An armrest on a folding garden chair turns on this part, which sits in the chair's post. Datum: the post's inner face, measuring outward. The post is 21 mm thick with a 9.9 mm hole. A 3.3 mm spring gap follows, then 28 mm of armrest with a 10.2 mm hole and a 2.3 mm deep recess for a bolt head.

An M6 × 20 bolt, head 14.5 mm across, is tightened hard on the part's outer end. That end must stand level with the recess floor, because this sets the springs' squeeze. The assembler has one key and can't reach the inner side. A slat stands 3 mm inside the post.

A 200 N sideways push at the armrest's tip puts about 38 N·m on the part. It gets wet. Quantity: 40,000 a year.

The stack gives the length: 21 + 3.3 + 28 - 2.3 = 50 mm from under the head. The head is 18 mm across to spread the springs' pull over the wood, and 2.3 mm thick, so it stays 0.7 mm clear of the slat.

With no way to hold it, the 10 mm axle is pressed into the post and grips with ribs under the head, which are drawn plain.

The hole is blind and 22 mm deep, so the steel is solid across the post and the gap. Its first 10 mm is opened to 6.4 mm and only the last 12 mm is tapped; the bolt engages 10 mm of that.

Through the thread the section modulus is about 85 mm³, so 38 N·m gives about 445 MPa. Mild steel would yield. I use 23MnB4 bolt steel, cold headed, hardened to class 8.8 (640 MPa yield) and zinc plated.

The model, in OpenSCAD:

```openscad
// Post nut.

$fn = 96;

FRAME_T = 21; // posts and rear legs
THREAD = 6;
ARM_BOLT_L = 20;
AXLE_D = 10; // the bushes and nuts on which seat, armrests and struts turn
NUT_HEAD_D = 18;
NUT_HEAD_H = 2.3;
NUT_CHAMFER = 0.5;
NUT_DEPTH = ARM_BOLT_L + 2;
NUT_THREAD_L = 2 * THREAD; // only the bottom of the hole is tapped
NUT_MOUTH_D = 6.4;
NUT_MOUTH_L = NUT_DEPTH - NUT_THREAD_L; // the rest clears tap and bolt
DISC_H = 1.15;
SHIM = [21, 10.2, 0.5]; // washer between disc spring and wood: outside, bore, thickness
SINK_DEPTH = 2.3;
PIVOT_GAP = 2 * (SHIM[2] + DISC_H);
ARM_NECK_W = 28;
POST_NUT_L = FRAME_T + PIVOT_GAP + ARM_NECK_W - SINK_DEPTH;
length = POST_NUT_L;

module nut() {
    rotate_extrude()
        polygon([
            // head
            [0, -NUT_HEAD_H],
            [NUT_HEAD_D / 2 - NUT_CHAMFER, -NUT_HEAD_H],
            [NUT_HEAD_D / 2, -NUT_HEAD_H + NUT_CHAMFER],
            [NUT_HEAD_D / 2, 0],
            // shank; the ribs under the head are drawn plain
            [AXLE_D / 2, 0],
            [AXLE_D / 2, length - NUT_CHAMFER],
            [AXLE_D / 2 - NUT_CHAMFER, length],
            // hole
            [NUT_MOUTH_D / 2, length],
            [NUT_MOUTH_D / 2, length - NUT_MOUTH_L],
            [THREAD / 2, length - NUT_MOUTH_L],
            [THREAD / 2, length - NUT_DEPTH],
            [0, length - NUT_DEPTH]
        ]);
}

nut();
```
